If the controller ever loses the robot's first axis, this part ends the swing. It rides on the turret and runs against a urethane pad on the fixed base at either end of the range.

It is held in a steel block with a 24 mm reamed hole, 50 mm deep, that points straight out from the axis. The block's outer face is 277 mm from the axis. The pads are 32 mm across, with their middles 304 mm from the axis; we will place them to suit the part's thickness. A cable box passes 62 mm from the hole's centreline.

The drive can push with 13.6 kN m at its peak (100 N m at the motor, geared 160:1, at 85%), and the part must hold that without bending. We need five a year.

At 304 mm, 13.6 kN m becomes a side force of 44.7 kN. It acts 27 mm outside the block, so the root sees 1210 N m. In a 24 mm section that is about 890 MPa, which would bend S355, and also 42CrMo4 in its usual tempered condition, which yields at about 750 MPa in this size. The pin is therefore made from 42CrMo4 hardened and tempered to 38 to 42 HRC, which yields at over 1000 MPa.

The spigot is 24.04 mm in diameter, pressed into the hole over its full 50 mm depth, with a short taper to start it. Outside the block the bar grows to 25 mm. The small shoulder stops against the block's face and sets how far the pin goes in.

It stands out 108 mm, past the whole width of the pad, and its end is chamfered. The outside is painted. The sum covers the drive's steady push; a hit at full speed still has to be tested.

CAD program (FreeCAD, mm):

```python
"""Stop pin. z = 0 is its shoulder, at the block's outer face, 277 mm from the robot's first axis; +z points away from that axis."""

import FreeCAD as App
import Part
from FreeCAD import Vector

SLIP = 0.04
STOP_PIN_D, STOP_PIN_TIP, PIN_HOLDER, PIN_HOLDER_R = 25, 385, (110, 50, 50), 252


def turned(*profile):
    """A revolve of (radius, z) points."""
    points = [Vector(r, 0, z) for r, z in profile]
    face = Part.Face(Part.makePolygon(points + points[:1]))
    return face.revolve(Vector(0, 0, 0), Vector(0, 0, 1), 360)


def stud_profile(spigot_d, spigot, d, length):
    """A bar with a spigot under its shoulder, as (radius, z)."""
    return (spigot_d / 2 - 1, -spigot), (spigot_d / 2, 2 - spigot), (spigot_d / 2, 0), (d / 2, 0), (d / 2, length - 1), (d / 2 - 1, length)


STOP_PIN_PROFILE = stud_profile(STOP_PIN_D - 1 + SLIP, PIN_HOLDER[1], STOP_PIN_D, STOP_PIN_TIP - PIN_HOLDER_R - PIN_HOLDER[1] / 2)


def make_stop_pin():
    return turned((0, STOP_PIN_PROFILE[0][1]), *STOP_PIN_PROFILE, (0, STOP_PIN_PROFILE[-1][1]))


result = make_stop_pin()
Part.show(result)
```
